- Job: the round headphone-like ear on each side of a toy astronaut's helmet. Decorative, but the first thing a child grips on the head.
- The helmet is two shells, front and rear, and the ear's axis lies in their seam. Distances run along that axis from the centre of the head; the helmet's side is at 50 mm.
- Opening for the ear: 30.3 mm diameter.
- Inside, ribs stand 15.8 to 17.1 mm from the axis, with slots from 41.9 to 43.5 mm, 12.4 mm across the seam.
- It should stand out clearly, but not beyond 60 mm.
- It must survive drops and a 90 N pull.
- Quantity: 200,000 a year.

To read as an ear, the cap has to stand well clear of the helmet: its rim reaches 55.5 mm and a raised button 56.8, nearly 7 mm proud. A solid plug of that size would sink and cool slowly, so it is a hollow ABS cup with 1.6 mm walls, and the inside steps up under the button. That recess is 16.6 mm wide at its mouth, which keeps the wall at 1.6 mm behind the button's flank. At 13.8 mm, the button's 17 mm less two walls, it would leave a ring 2.9 mm thick under the button's edge, which would sink where it shows.

The 30 mm body starts at 42 mm. There, two lugs 12 mm wide and 1.4 mm thick reach 18.6 mm from the axis and lie in the ribs' slots, so closing the helmet locks the ear in place and keeps it from turning. A 90 N pull bends each lug with 45 N at 1.45 mm, about 17 MPa.

A 3.5 mm radius round the rim softens it for hands and falls. The side has 1° of draft and the button's flank 30°. It is injection moulded in a plain two-part tool, gated on a lug that the helmet hides.

CAD program (build123d, mm):

```python
"""Ear cap."""

import math
from build123d import *

THIN_WALL = 1.6
DRAFT = 1
RIB_DRAFT = 0.6
EAR_D, EAR_FOOT, EAR_TOP, EAR_ROUND, EAR_BUTTON, EAR_STEP = 30, 42, 55.5, 3.5, 17, 1.3
LUG, LUG_OUT = 1.4, 3.6  # the lugs that hold a cap in a seam


def grade(degrees):
    return math.tan(math.radians(degrees))


def rect(x0, x1, y0, y1):
    (x0, x1), (y0, y1) = sorted((x0, x1)), sorted((y0, y1))
    return [(x0, y0), (x1, y0), (x1, y1), (x0, y1)]


def shrunk(outline, by):
    """A polygon with each side moved inward."""
    points = [Vector(p) for p in outline]
    inward = [Vector(0, 0, 1).cross(b - a).normalized() for a, b in zip(points, points[1:] + points[:1])]
    return [p + (a + b) * (by / (1 + a.dot(b))) for p, a, b in zip(points, inward[-1:] + inward[:-1], inward)]


def stations(outline, by, count=40):
    """Evenly spaced points on the smooth curve through an outline, moved inward."""
    curve = Edge.make_spline([Vector(p) for p in outline], periodic=True)
    return [curve.position_at(k / count) + Vector(0, 0, 1).cross(curve.tangent_at(k / count)) * by for k in range(count)]


def hoop(points, z):
    return Wire([Edge.make_spline([p + Vector(0, 0, z) for p in points], periodic=True, parameters=list(range(len(points) + 1)))])


def tapered(outline, z0, z1, r=0, inset=0, draft=DRAFT, smooth=False):
    """A prism that has the outline at z0, corners of radius r, and narrows toward z1 by the draft."""
    ends = [(z0, inset), (z1, inset + abs(z1 - z0) * grade(draft))]
    if smooth:
        return Solid.make_loft([hoop(stations(outline[2:] + outline[:2], by), z) for z, by in ends], ruled=True)
    foot, top = ([Vector(p.X, p.Y, z) for p in shrunk(outline, by)] for z, by in ends)
    sides = [(foot[k - 1], foot[k], top[k], top[k - 1]) for k in range(len(outline))]
    prism = Solid(Shell([Face(Wire.make_polygon(corners)) for corners in (foot, top, *sides)])).fix()
    return prism.fillet(r, [e for e in prism.edges() if abs(e.center().Z - (z0 + z1) / 2) < 0.01]) if r else prism


def cone(at, d, z0, z1, draft=RIB_DRAFT):
    """A round pin of diameter d at z0 that narrows toward z1 by the draft."""
    plane, high = Plane((*at, z0), x_dir=(1, 0, 0), z_dir=(0, 0, z1 - z0)), abs(z1 - z0)
    return Solid.make_cone(d / 2, d / 2 - high * grade(draft), high, plane) if draft else Solid.make_cylinder(d / 2, high, plane)


def block(outline, z0, z1, mode=Mode.ADD, **shape):
    add(tapered(outline, z0, z1, **shape), mode=mode)


def posts(places, d, z0, z1, draft=RIB_DRAFT, mode=Mode.ADD):
    add([cone(at, d, z0, z1, draft) for at in places], mode=mode)


def cap_lugs(d, foot):
    block(rect(-d / 5, d / 5, -d / 2 - LUG_OUT, d / 2 + LUG_OUT), foot, foot + LUG, r=1)


with BuildPart() as room:
    posts([(0, 0)], EAR_D - 2 * THIN_WALL, EAR_FOOT, EAR_TOP - THIN_WALL, DRAFT)
    fillet(room.edges().sort_by(Axis.Z)[-1], EAR_ROUND - THIN_WALL)
    posts([(0, 0)], EAR_BUTTON - 0.4, EAR_TOP - THIN_WALL, EAR_TOP + EAR_STEP - THIN_WALL, 30)  # so wide that the wall stays thin behind the button's flank
with BuildPart() as cap:
    posts([(0, 0)], EAR_D, EAR_FOOT, EAR_TOP, DRAFT)
    fillet(cap.edges().sort_by(Axis.Z)[-1], EAR_ROUND)
    posts([(0, 0)], EAR_BUTTON + 1.5, EAR_TOP, EAR_TOP + EAR_STEP, 30)
    cap_lugs(EAR_D, EAR_FOOT)
    add(room.part, mode=Mode.SUBTRACT)

result = cap.part
```
